Needed: 100 a year, for the front of a rope winch on an outdoor robot. The part covers a swinging tensioner lever and gives that lever's spring something to push against.

Datum: midway in height between the fixing holes, at the first cheek's hole line.

- Two upright cheeks, 15 and 18 mm thick, present flat front edges. Each has two M4 threads, 13 mm above and below the datum. The hole lines are 72.8 mm apart.
- The spring, 10 mm in diameter, pushes outward with 72 N, 100 mm below the datum and 25.6 mm from the first hole line.
- The lever reaches from 12 mm above to 110 mm below the datum.
- A twin winch stands beside the first cheek: stay within 8 mm of that hole line on its outer side.
- Rain and washing water.

A flat plate does both jobs, so it is laser-cut from 3 mm 5052 sheet with no bends, and anodised against the wet.

It is 88.3 mm wide, enough to lie on both cheek edges, and extends 7.5 mm past the first hole line. It runs from 23 mm above to 117 mm below the datum, which hides the lever's whole length.

The spring sets the thickness. It acts 87 mm below the lower screws: 72 × 87 = 6.3 N m. Across the plate, less two 4.5 mm holes, the section modulus is 79.3 × 3² / 6 = 119 mm³, so the stress is 53 MPa against a yield of about 190. At the spring the plate gives by a little over 1 mm, which costs the spring part of its force.

The corners have a 6 mm radius.

The model, in CadQuery:

```python
"""Sheave cover. Y points up from the datum's height; x = 0 lies 8.2 mm from the first cheek's hole line, on its outer side."""

import cadquery as cq

CLEAR = {3: 3.4, 4: 4.5, 5: 5.5, 6: 6.6, 8: 9, 12: 13}
WINCH_Z = 465
SHEAVE_WIDTH = 42
GEAR_WIDTH = 12
INNER_CHEEK_X, INNER_CHEEK_T, OUTER_CHEEK_T, END_PLAY = 0.7, 15, 18, 0.3
COVER_BOLT = 13
RING_T = 1
CHEEK_GAP = SHEAVE_WIDTH + GEAR_WIDTH + 2 * RING_T + END_PLAY
OUTER_CHEEK_X = INNER_CHEEK_X + INNER_CHEEK_T + CHEEK_GAP
CHEEK_MIDDLES = (INNER_CHEEK_X + INNER_CHEEK_T / 2, OUTER_CHEEK_X + OUTER_CHEEK_T / 2)
COVER_T, COVER_Z = 3, (348, 488)
BOTH = (1, -1)

cover = (
    cq.Workplane("XY", origin=(INNER_CHEEK_X, COVER_Z[0] - WINCH_Z, 0))
    .box(
        OUTER_CHEEK_X + OUTER_CHEEK_T - 1 - INNER_CHEEK_X,
        COVER_Z[1] - COVER_Z[0],
        COVER_T,
        centered=(False, False, True),
    )
    .edges("|Z")
    .fillet(6)
    .faces(">Z")
    .workplane(origin=(0, 0, 0))
    .pushPoints([(x, s * COVER_BOLT) for x in CHEEK_MIDDLES for s in BOTH])
    .hole(CLEAR[4])
)

result = cover
```
